This is the body of a fanless servo motor: it holds the stator, joins the two end pieces and sheds about 250 W into 40 °C air while running near 100 °C. From its front face (z = 0, axis at the centre), it takes a 122.48 mm spigot 4 mm long in front, a steel core 122 mm across (−0.02/+0.09) from z = 22 to 122 with a 4 mm locating pin from below at z = 72, and a 120.48 mm spigot at its rear face, z = 167; four M6 screws enter each end 12.5 mm deep at (34, 56.7) and every 90° on. On top, 65 mm above the axis, sits a 48 mm square block centred at z = 142 with four M4 screws on a 34 mm square, over a 20 mm lead hole at z = 147 and an M4 earth screw at z = 129; M8 heads must pass at (±51.3, ±51.3), the rear end bears 310 N sideways, and 10,000 are needed a year.

Heat and a constant outline call for an extrusion: 6063-T6, anodised black, then sawn, bored and tapped. Fins run lengthwise, mostly 2 mm thick, with grooves 1.5 to 13 mm deep. Their floors stay at least 63.5 mm from the axis, leaving at least 2.25 mm of wall over the front bore.

The housing as drawn misses its heat need. Its outside is about 0.14 m², which at 60 K above the air and some 12 W/m²K, radiation included, sheds about 100 W of the 250 W. Fins can't cure this within the 130 mm frame: 2 mm thick, 2.5 mm apart and cut all round down to 63.5 mm from the axis, they would bring the outside to some 0.23 m² and 165 W.

The lead engineer therefore has to choose before the housing is made. Either the motor's rating calls for a metal machine face that draws off the other 150 W through the front end piece, as is common for servo motors. That heat takes a drop of some 20 K along the housing alone, so the face must stay well below 80 °C. Or the continuous load comes down until the losses are about 100 W, which leaves at most 63 % of the torque, because copper loss goes with its square. The machine face is the better choice, since it keeps the full load.

The section is a cross with arms 84 mm wide, so the M8 heads pass in its corners. The M6 holes are 5 mm ports in the section, tapped 15 mm deep from both ends.

The bore steps down from the front, 122.5, 121.84 and 120.5 mm, so one chucking cuts all three seats and the core stops on a shoulder. The core is 0.16 mm tight, because aluminium outgrows steel by about 0.11 mm when hot. Heating to 150 °C opens the seat by 0.36 mm for assembly.

The earth screw gets a spot 0.2 mm deep, cut to bare metal.

The model, in build123d:

```python
"""Housing. z = 0 is its front face, and y points up.

Names that end in _X are places along the motor from its mounting face, which lies FLANGE_T in front of z = 0.
"""

import math
from build123d import *

FRAME = 130
HALF = FRAME / 2
FLANGE_T = 14
HOUSING_L = 167
LEAD_IN = 0.5
TIGHT = 0.02
TAP_DRILL = {3: 2.5, 4: 3.3, 6: 5.0}
TIE_AT = (34, 56.7)
TIE_M = 6
TIE_THREAD = 15
ARM = 42  # half the width of an arm of the cross
TUBE_R, GROOVE_FLOOR_R = 64.5, 63.5
SIDE_BAND, FIN_T, FIN_AT, EDGE_FIN_T = 27, 2, (17, 22, 27.5, 33.5), 3
SHALLOW_GROOVE = 4  # the two grooves beside a screw port
TOP_GROOVES, TOP_GROOVE_W, TOP_GROOVE_DEPTH = (25.5, 31, 36.5), 3, 3.5
RELIEF_GROOVES, RELIEF_GROOVE_W, RELIEF_GROOVE_DEPTHS = (51, 55.5, 60), 2.4, (3, 1.5)
PROFILE_EDGE_R = 0.6
FRONT_SEAT_D, STATOR_SEAT_D, REAR_SEAT_D = 122.5, 121.84, 120.5  # the stator's seat stays tight in a hot housing
LEAD_HOLE_D, LEAD_HOLE_X = 20, 161
EARTH_X, EARTH_ANGLE = 143, 62  # the earth screw, and the way that its lug points
EARTH_SPOT_D, EARTH_SPOT_L, EARTH_SPOT_DEPTH = 10, 12, 0.2  # the lug's bare seat
PIN_D = 4
PIN_X = 86
SHEET_T, SHEETS = 0.5, 200
STACK_L = SHEET_T * SHEETS
STACK_X = 36
STACK_END_X = STACK_X + STACK_L
POWER_X = 156
SOCKET_SCREWS = 34


def turn(point, degrees):
    c, s = math.cos(math.radians(degrees)), math.sin(math.radians(degrees))
    return (point[0] * c - point[1] * s, point[0] * s + point[1] * c)


def pinwheel(point):
    return [turn(point, 90 * k) for k in range(4)]


def outline(points, plane=Plane.XY):
    """A face through (u, v) corners; a third number rounds that corner."""
    with BuildSketch(plane) as face:
        with BuildLine():
            Polyline(*[p[:2] for p in points], close=True)
        make_face()
        for p in points:
            if len(p) > 2:
                fillet(face.vertices().sort_by_distance((*p[:2], 0))[0], p[2])
    return face.sketch


def half_section(points):
    """The (radius, z) section of a round feature."""
    return outline(points, Plane.XZ)


TIES = pinwheel(TIE_AT)
SOCKET_HOLES = pinwheel((SOCKET_SCREWS / 2, SOCKET_SCREWS / 2))


def side_grooves():
    """(middle, width) of the five grooves on one half of a side."""
    starts = [SIDE_BAND / 2] + [f + FIN_T / 2 for f in FIN_AT]
    ends = [f - FIN_T / 2 for f in FIN_AT] + [ARM - EDGE_FIN_T]
    return [((a + b) / 2, b - a) for a, b in zip(starts, ends)]


def housing_profile(bore):
    """The extruded section; the grooves above and toward -x come again below and toward +x, half a turn round the axis."""
    grooves = []  # middle of the mouth, width, depth, direction
    for k, (middle, width) in enumerate(side_grooves()):
        deep = HALF - (math.sqrt((GROOVE_FLOOR_R + width / 2) ** 2 - middle**2) - width / 2)
        grooves.append(((-HALF, -middle), width, deep, 0))
        grooves.append(((-HALF, middle), width, deep if k < 3 else SHALLOW_GROOVE, 0))
    for side in (-1, 1):
        grooves += [((side * at, HALF), TOP_GROOVE_W, TOP_GROOVE_DEPTH, 90) for at in TOP_GROOVES]
        grooves += [((side * ARM, at), RELIEF_GROOVE_W, RELIEF_GROOVE_DEPTHS[0], 0) for at in RELIEF_GROOVES]
    grooves += [((-at, ARM), RELIEF_GROOVE_W, RELIEF_GROOVE_DEPTHS[1], 90) for at in RELIEF_GROOVES]
    with BuildSketch() as profile:
        Rectangle(FRAME, 2 * ARM)
        Rectangle(2 * ARM, FRAME)
        Circle(TUBE_R)
        for mouth, width, depth, direction in grooves:
            with Locations(mouth, turn(mouth, 180)):
                SlotOverall(2 * depth, width, rotation=direction, mode=Mode.SUBTRACT)
        tips = [v for v in profile.vertices() if abs(max(abs(v.X), abs(v.Y)) - HALF) < 1e-6]
        fillet(tips, PROFILE_EDGE_R)
        Circle(bore / 2, mode=Mode.SUBTRACT)
        with Locations(*TIES):
            Circle(TAP_DRILL[TIE_M] / 2, mode=Mode.SUBTRACT)
    return profile.sketch


def housing_bore():
    """(radius, z) along the bore, from the front."""
    start, shoulder, c = STACK_X - FLANGE_T, STACK_END_X - FLANGE_T, 0.3
    return [(FRONT_SEAT_D / 2 + c, 0), (FRONT_SEAT_D / 2, c), (FRONT_SEAT_D / 2, start - 1.5), (STATOR_SEAT_D / 2, start - 0.5), (STATOR_SEAT_D / 2, shoulder),
            (REAR_SEAT_D / 2, shoulder), (REAR_SEAT_D / 2, HOUSING_L - LEAD_IN), (REAR_SEAT_D / 2 + LEAD_IN, HOUSING_L)]


top = Plane((0, HALF, -FLANGE_T), x_dir=(0, 0, 1), z_dir=(0, 1, 0))  # x is the place along the motor
wall = HALF - REAR_SEAT_D / 2 + 5
with BuildPart() as housing:
    extrude(housing_profile(REAR_SEAT_D - 2), HOUSING_L)
    revolve(half_section([(0, 0), *housing_bore(), (0, HOUSING_L)]), Axis.Z, mode=Mode.SUBTRACT)
    with Locations(*[Location((*p, 0), (180, 0, 0)) for p in TIES], *[(*p, HOUSING_L) for p in TIES]):
        CounterSinkHole(TIE_M / 2, TIE_M / 2 + 0.3, TIE_THREAD, 90)
    # under the power block: its screws, the way for the leads, and the earth point
    with Locations(top):
        with Locations(*[(POWER_X + u, v) for u, v in SOCKET_HOLES]):
            CounterSinkHole(2, 2.3, wall, 90)
        with Locations((LEAD_HOLE_X, 0)):
            CounterSinkHole(LEAD_HOLE_D / 2, LEAD_HOLE_D / 2 + LEAD_IN, wall, 90)
        with Locations((EARTH_X, 0)):
            Hole(2, wall)
    with BuildSketch(top):
        with Locations(Location((EARTH_X, 0), EARTH_ANGLE)):
            SlotCenterPoint((EARTH_SPOT_L / 2, 0), (0, 0), EARTH_SPOT_D)
    extrude(amount=-EARTH_SPOT_DEPTH, mode=Mode.SUBTRACT)
    with Locations(Plane((0, -HALF, PIN_X - FLANGE_T), z_dir=(0, -1, 0))):
        CounterSinkHole((PIN_D - TIGHT) / 2, PIN_D / 2 + 0.3, wall, 90)

result = housing.part
```
